- Joins a forearm to the elbow spindle below it. Datum: the spindle's axis and the joint face.
- Spindle: flange 170 mm across, for M12 screws put in from above. A 49.9 mm pilot stands 8 mm proud of the joint face.
- Forearm: square tube, 100 × 100 × 6 mm, upright on the axis, welded to this part.
- The boom is already welded to the tube's front. Its underside is 26 mm above the joint face there, and the front seam must still be reached with a torch.
- Load: 4.3 kN m, tipping the forearm forward.
- Cables come up through the middle.
- Volume: 40 a year.

A full disc would be natural, but at the front it would leave the seam in a slot only 7 mm high under the boom. So I cut the 170 mm disc off flush with the tube's front face, and the torch gets in.

That costs the front screws. Six M12 remain on a 142 mm circle, round the sides and back. Forward tipping pulls on the back ones anyway. Pivoting on the front edge, the rearmost pair sees about 12.5 kN each, well inside an M12's preload.

The plate is 19 mm S355, since the screws pull outside the tube's walls. The 50 mm bore fits the pilot and passes the cables. It is laser cut, then faced, bored and drilled after welding, because the joint face sets how straight the arm stands.

CAD program (CadQuery, mm):

```python
"""Root flange. Welded on after the boom; its front is flush with the root tube, so that the torch reaches that seam."""

from math import cos, radians, sin, sqrt
import cadquery as cq

CLEAR = {4: 4.5, 5: 5.5, 6: 6.6, 8: 9, 10: 11, 12: 13.5, 16: 17.5, 20: 21}
ELBOW_FLANGE = 170
ROOT_PCD = 142
ROOT_PILOT = 50
ROOT_T = 19
ROOT_SCREWS = [(ROOT_PCD / 2 * cos(radians(a)), ROOT_PCD / 2 * sin(radians(a))) for a in (67.5 + 45 * k for k in range(6))]
TUBE = 100

half_flat = sqrt((ELBOW_FLANGE / 2) ** 2 - (TUBE / 2) ** 2)

flange = (
    cq.Workplane("XY")
    .moveTo(TUBE / 2, half_flat)
    .threePointArc((-ELBOW_FLANGE / 2, 0), (TUBE / 2, -half_flat))
    .close()
    .moveTo(0, 0)
    .circle(ROOT_PILOT / 2)
    .pushPoints(ROOT_SCREWS)
    .circle(CLEAR[12] / 2)
    .extrude(ROOT_T)
)

result = flange
```
